A rectangular frame under a scissor lift is open at one end. This member closes it.

The two side members are 40 × 40 × 3 mm tubes on parallel lines 726 mm apart, centre to centre, all at one height. The frame measures 766 mm over their outer faces, and the new member must finish flush with the frame's end, top and underside. Rails sit on the side members, so nothing may rise above them.

A lashing hook is attached to the end face at each side, 113 mm in from the frame's outer corner. Each hook can pull 1 kN in any direction during transport. A switch panel and a small plate with a lamp and a radio receiver hang from the underside, about 2 kg together.

Rain and road salt reach it, and water must not stand inside. Each side member has a 16 mm hole for a lock pin, straight through its top and underside, 1,235 mm from this end of the frame. 200 a year.

To finish flush on every side, I use the side members' own section, 40 × 40 × 3 mm in S235, and mitre both ends at 45 degrees. The piece is 766 mm long on its outer face and 686 mm on its inner one. The mitres close all the tube ends at the corners, so no caps are needed. But they also join the tubes into one hollow, and water gets in through the side members' holes. Without a drain it stands about 21 mm deep here when this end is one degree low, so the underside has two 8 mm drain holes, each 10 mm from the outer face and 50 mm in from the frame's side.

The section is ample. A hook's 1 kN acts 93 mm from the side member's centreline, which gives 93 N m at most. Over a section modulus of about 5,000 mm³ that is under 20 MPa. A drain hole takes about a seventh off the modulus, but it lies 63 mm from the hook, where the moment is 63 N m at most, and that gives about 15 MPa.

The hooks, panel and plate are welded to the flat faces, so they need no holes. Two saw cuts and the two drain holes finish it.

The model, in FreeCAD:

```python
"""Front tube."""

import FreeCAD as App
import Part
from FreeCAD import Vector

BASE_TUBE = (40, 40, 3)
CORNER = 1.5  # a tube's outside corner radius, in walls
FRAME_W = 766
DRAIN_D, DRAIN_SIDE, DRAIN_FACE = 8, 50, 10  # in from the frame's side and from the outer face
BOTH = (-1, 1)


def rounded_bar(length, w, h, radius):
    """A bar along x, centred on the origin, with its long edges rounded."""
    bar = Part.makeBox(length, w, h, Vector(-length / 2, -w / 2, -h / 2))
    return bar.makeFillet(radius, [e for e in bar.Edges if e.Length > max(w, h) + 1])


def square_tube(section, length):
    """A square or flat tube, along x."""
    w, h, wall = section
    outside = rounded_bar(length, w, h, CORNER * wall)
    inside = rounded_bar(length, w - 2 * wall, h - 2 * wall, (CORNER - 1) * wall)
    return outside.cut(inside)


section = BASE_TUBE
length = FRAME_W - BASE_TUBE[0]

tube = square_tube(section, length + 2 * section[0])

# 45 degree mitres, with the long side on +y
reach = section[0]
short, long = length / 2 - reach, length / 2 + reach
outline = Part.makePolygon([
    Vector(-short, -reach, -section[1]),
    Vector(short, -reach, -section[1]),
    Vector(long, reach, -section[1]),
    Vector(-long, reach, -section[1]),
    Vector(-short, -reach, -section[1]),
])
tube = tube.common(Part.Face(outline).extrude(Vector(0, 0, 2 * section[1])))

# Drain holes, through the underside only; the outer face is on the +y side
for side in BOTH:
    base = Vector(side * (FRAME_W / 2 - DRAIN_SIDE), section[0] / 2 - DRAIN_FACE, -section[1] / 2 - 2 * section[2])
    tube = tube.cut(Part.makeCylinder(DRAIN_D / 2, 4 * section[2], base))

result = tube
Part.show(result)
```
